A ball launcher stores its 40 mm, 2.7 g balls on a spiral track round a column. This part is one storey of it. Buyers assemble it by hand and may order a single replacement.

Origin: column axis, at the storey's lower face. The low end of the track is at 0°; seen from above, the track climbs clockwise.

- Below: a column up to 38.6 mm across, which the track must clear. On it a spigot 34.98 mm across at its root, 8 mm high, narrowing 1° a side, with a key 5.5 mm wide and 6 mm high at 180°.
- The track below ends at 0°: round channel, 21.7 mm radius, centre 43.5 mm from the axis and 1.8 mm up. 2.7 mm uphill of that it offers eyes with 2.4 mm holes: radius 43.5 mm, top at z -21.75; radius 69.1 mm, z -1.25.
- Above: the next storey's column is as wide, and the track's high end must clear it too. That storey needs the same spigot, key, channel end and eyes, turned by 180° and 37.5 mm higher.
- Balls must roll by their own weight, without catching at joints.
- 300,000 a year; the mould should need no slides.

Half a turn never passes over itself, so two mould halves can part along the track's own helix without slides. At 300,000 a year that matters. ABS is stiff enough for balls of 2.7 g and gives a smooth running face.

Climbing 37.5 mm in half a turn at 43.5 mm radius gives a slope of atan(37.5 / 137) = 15°, ample for rolling. The channel is 43.4 mm wide and holds a ball to about half its height.

The track's walls are 1.5 mm; the hub's grows from 1.5 mm at its foot to 2.5 mm near its top. Windows about 15 mm wide lighten both sides of a 10 mm keel, far too narrow for a ball to drop through. A flange along the outer rim stiffens the edge.

The hub's bore is 0.08 mm smaller than the spigot: a hand can push it home and pull it off. The notch for the key sets the angle. Two pegs under the low end enter the eyes and keep rim and floor in line at the joint.

The part in CadQuery (millimetres):

```python
"""Trough. Half a turn of slotted channel on its hub."""

import math
import cadquery as cq

DRAFT = 1
FINE_DRAFT = 0.6
WALL = 1.8
HUB_R = 19.3
HUB_H = 37.5
KEY_W, KEY_H = 5.5, 6
HUB_BORE_R, SPIGOT_H, SPIGOT_GRIP = 17.45, 8, 0.08  # the spigot is so much larger than the bore
PATH_R, CHANNEL_R, TROUGH_WALL, FLANGE_R, RIM_Z, RIM_DROP = 43.5, 21.7, 1.5, 26.3, 1, 0.8
WINDOW_REACH, KEEL_W, RIB_W, RIB_ANGLES, WINDOW_CORNER = 20, 10, 7.5, (48, 90, 132), 2
LAND_REACH, LAND_DROP = 19.1, 12  # from the channel's centre to the blunt upper edge of each window
RIM_PEG_R, PEG_D, PEG_AHEAD, LUG_L, LUG_T, LUG_ROOT = 69.1, 2.2, 2.7, 5.2, 2.7, 3.5
RUN_PLAY = 0.2
OVERRUN = 3  # degrees that a sweep runs past each end of the half turn


def tan(degrees):
    return math.tan(math.radians(degrees))


PITCH = 2 * HUB_H
BOWL_Z = RIM_Z + RIM_DROP
KEEL_Z = BOWL_Z - CHANNEL_R - TROUGH_WALL
JOINT_LUGS = [(RIM_PEG_R, 2.4, RIM_Z - 2.2), (PATH_R, 3.5, KEEL_Z - 0.3)]  # radius, half width, level


def peg(at, root, tip, tip_d, draft=FINE_DRAFT):
    """A round boss or core pin along z, narrowing from its root to its tip."""
    way, high = math.copysign(1, tip - root), abs(tip - root)
    start, along = cq.Vector(*at, root), cq.Vector(0, 0, way)
    if draft:
        solid = cq.Solid.makeCone(tip_d / 2 + high * tan(draft), tip_d / 2, high, start, along)
    else:
        solid = cq.Solid.makeCylinder(tip_d / 2, high, start, along)
    return cq.Workplane(obj=solid)


def block(xs, ys, root, tip, draft=FINE_DRAFT):
    (x0, x1), (y0, y1) = xs, ys
    return (
        cq.Workplane("XY", origin=(0, 0, root))
        .polyline([(x0, y0), (x1, y0), (x1, y1), (x0, y1)])
        .close()
        .extrude(tip - root, taper=draft)
    )


def spigot(top):
    """The shoulder and tapered spigot on which the next hub is pushed, and the throat through them."""
    outer, inner = HUB_BORE_R + SPIGOT_GRIP / 2, HUB_BORE_R - TROUGH_WALL
    lean, land = SPIGOT_H * tan(DRAFT), SPIGOT_H - 1.2
    profile = [
        (0, top - 1),
        (outer, top - 1),
        (outer, top),
        (outer - land * tan(DRAFT), top + land),
        (outer - lean - 0.5, top + SPIGOT_H),
        (0, top + SPIGOT_H),
    ]
    ring = cq.Workplane("XZ").polyline(profile).close().revolve(360, (0, 0), (0, 1))
    return ring, peg((0, 0), top - 3, top + SPIGOT_H, 2 * inner - 2 * lean, DRAFT)


def hub_key(top):
    return block((HUB_BORE_R - 1, HUB_R + 1), (-KEY_W / 2, KEY_W / 2), top - 1, top + KEY_H, 2)


def hub_bore(bottom, top):
    return peg((0, 0), bottom, top, 2 * (HUB_BORE_R - (top - bottom) * tan(DRAFT)), DRAFT)


def helical(section):
    """A section swept along the balls' path, from a little before its low end to a little past its high end."""
    path = cq.Wire.makeHelix(PITCH, PITCH * (180 + 2 * OVERRUN) / 360, PATH_R, lefthand=True)
    return (
        section.sweep(path, isFrenet=True)
        .rotate((0, 0, 0), (0, 0, 1), OVERRUN)
        .translate((0, 0, -PITCH * OVERRUN / 360))
    )


def channel(radius, inner, outer, top):
    """A section that is round below, with a flange on each side from (r, z), and solid up to its top."""
    (r0, z0), (r1, z1) = inner, outer
    return (
        cq.Workplane("XZ")
        .moveTo(r0, top)
        .lineTo(r0, z0)
        .lineTo(PATH_R - math.sqrt(radius**2 - (BOWL_Z - z0) ** 2), z0)
        .threePointArc(
            (PATH_R, BOWL_Z - radius),
            (PATH_R + math.sqrt(radius**2 - (BOWL_Z - z1) ** 2), z1),
        )
        .lineTo(r1, z1)
        .lineTo(r1, top)
        .close()
    )


def joint_pegs():
    """Pads and pegs under the low end of a trough."""
    out = []
    for r, half, level in JOINT_LUGS:
        out.append(block((r - half - (r > PATH_R), r + half), (-LUG_L, 0), level, level + 4.5, 0))
        out.append(peg((r, -PEG_AHEAD), level + 1, level - LUG_T, PEG_D - 0.3, 3))
    return out


def joint_lugs():
    """The eyes that take those pegs; they belong to the piece below."""
    out = []
    for r, half, level in JOINT_LUGS:
        eye = block((r - half + 0.2 * (r > PATH_R), r + half), (-LUG_L, 0), level - LUG_T, level - 0.05, 0)
        out.append(eye.cut(peg((r, -PEG_AHEAD), level, level - LUG_T, PEG_D + RUN_PLAY, 0)))
        out.append(block((r - half - (r > PATH_R), r + half), (0, LUG_ROOT), level - LUG_T, level + 3, 0))
    return out


TROUGH_PARTING = (RIM_Z - 1 + HUB_H / 2, 16.5, 180)


def hub_skin(parting):
    """The hub's two drafts, which meet on a slanted plane."""
    mean, swing, high_side = parting
    low, high = [
        cq.Wire.makeCircle(HUB_R - 0.45, cq.Vector(0, 0, mean + way * 33), cq.Vector(0, 0, 1))
        for way in (-1, 1)
    ]
    ridge = cq.Wire.makeEllipse(
        math.hypot(HUB_R, swing),
        HUB_R,
        cq.Vector(0, 0, mean),
        cq.Vector(-swing, 0, HUB_R),
        cq.Vector(HUB_R, 0, swing),
    )
    skin = cq.Solid.makeLoft([low, ridge, high], True)
    return cq.Workplane(obj=skin).rotate((0, 0, 0), (0, 0, 1), high_side)


def hub_notch():
    return block((-HUB_R - 1, -HUB_BORE_R + 1), (-KEY_W / 2 - 0.2, KEY_W / 2 + 0.2), -1, KEY_H + 0.3, 2)


def trough_hub():
    ring, throat = spigot(HUB_H)
    return (
        hub_skin(TROUGH_PARTING)
        .intersect(peg((0, 0), 0, HUB_H, 3 * HUB_R, 0).union(hub_key(HUB_H)))
        .union(ring)
        .cut(hub_bore(0, HUB_H - WALL))
        .cut(throat)
        .cut(hub_notch())
    )


def next_hubs():
    """Room for the hubs below and above."""
    return [peg((0, 0), root, tip, 2 * HUB_R + 0.4, 0) for root, tip in ((0, -30), (HUB_H, HUB_H + 10))]


def window_cutters(plan):
    """The steel that rises through each window. It steps in under the steep wall, so that this ends in a land 0.75 wide."""
    low, inner, outer = BOWL_Z - LAND_DROP, HUB_R, PATH_R + FLANGE_R
    lands = helical(
        cq.Workplane("XZ").polyline([(inner, low), (outer, low), (outer, 20), (inner, 20)]).close()
    ).cut(
        cq.Workplane("XY", origin=(0, 0, -20))
        .circle(PATH_R + LAND_REACH)
        .circle(PATH_R - LAND_REACH)
        .extrude(90)
    )
    out = []
    for face in plan:
        center = face.Center()
        level = BOWL_Z - CHANNEL_R / 2 - PITCH * math.degrees(math.atan2(center.y, center.x)) / 360
        steel = cq.Solid.extrudeLinear(face, cq.Vector(0, 0, 38), FINE_DRAFT)
        out.append(cq.Workplane(obj=steel).translate((0, 0, level - 22)).cut(lands))
    return out


def trough_above():
    """All above the trough's running face."""
    return helical(channel(CHANNEL_R, (HUB_R - 1.2, RIM_Z), (115, RIM_Z), 70))


def trough_outside():
    """Bowl, flanges and lugs, solid, and standing a little above the rim."""
    section = channel(
        CHANNEL_R + TROUGH_WALL,
        (HUB_R - 0.9, RIM_Z - 2.5),
        (PATH_R + FLANGE_R, RIM_Z - TROUGH_WALL),
        RIM_Z + 2,
    )
    plan = (
        cq.Sketch()
        .circle(PATH_R + WINDOW_REACH + 0.25)
        .circle(PATH_R + KEEL_W / 2, mode="s")
        .circle(PATH_R - KEEL_W / 2)
        .circle(PATH_R - WINDOW_REACH - 0.25, mode="s")
        .push([(0, -RIB_W + 0.5 + 2 * PATH_R)])
        .rect(4 * PATH_R, 4 * PATH_R, mode="s")
        .reset()
    )
    for a in RIB_ANGLES:
        plan = plan.rect(4 * PATH_R, RIB_W - 0.5, angle=-a, mode="s")
    plan = plan.reset().vertices().fillet(WINDOW_CORNER).reset()

    # both ends are flat, at y = 0
    beyond = cq.Workplane("XY").box(4 * PATH_R, PATH_R, 4 * PATH_R, centered=(True, False, True))
    outside = helical(section).cut(beyond)
    for tool in [*window_cutters(plan), *next_hubs()]:
        outside = outside.cut(tool)
    for part in joint_pegs():
        outside = outside.union(part)
    for part in joint_lugs():
        outside = outside.union(part.rotate((0, 0, 0), (0, 0, 1), 180).translate((0, 0, HUB_H)))
    return outside


result = trough_outside().cut(trough_above()).union(trough_hub())
```
